A valve rotor turns to and fro by 36° while springs press it into its seat. We need the piece between the springs and the rotor.

Let z = 0 be the plane where the rotor touches, with the springs on the −z side. The rotor ends in a hardened steel crown of 8 mm radius, on the axis, and presses with 106 N. Six disc springs, 8 × 4.2 × 0.3 mm, stand 2.22 mm high as fitted, 3.3 mm when free and 1.8 mm when flat. They lie in a cup with a 9 mm bore at the piece; the cup's floor has a 4 mm hexagon hole in its middle. A snap ring of 7.4 mm inside diameter closes the cup, so that springs and piece stay together when the cup is taken out.

The valve is dry inside. Quantity: 2,000 a year.

A crown of 8 mm radius on a flat under 106 N gives about 1,570 MPa at the contact. That needs hard steel, so the pad is stainless 420, turned, parted off and hardened, with the running face ground. The contact is only about 0.36 mm across, so the pad adds almost no friction torque.

The disc is Ø8.9 × 0.9 mm. It slides in the 9 mm bore with 0.05 mm all round, and the snap ring overlaps it by 0.75 mm on each side.

Behind it a Ø3.9 stem centres the nearest springs in their 4.2 mm bores. The stem is 1.8 mm long, the height of all six springs pressed flat, so it can't reach the cup's floor before they lie flat. A 0.3 mm chamfer leads it into the stack.

CAD program (FreeCAD, mm):

```python
"""Thrust pad."""

import FreeCAD as App
import Part
from FreeCAD import Vector

LEAD = 0.3
PAD_D, PAD, PAD_STEM_D, PAD_STEM = 8.9, 0.9, 3.9, 1.8

pad = Part.makeCylinder(PAD_D / 2, PAD, Vector(0, 0, -PAD))

stem = Part.makeCylinder(PAD_STEM_D / 2, PAD_STEM, Vector(0, 0, -PAD - PAD_STEM))
tip = [e for e in stem.Edges if abs(e.CenterOfMass.z + PAD + PAD_STEM) < 1e-4]
stem = stem.makeChamfer(LEAD, tip)

result = pad.fuse(stem).removeSplitter()
Part.show(result)
```
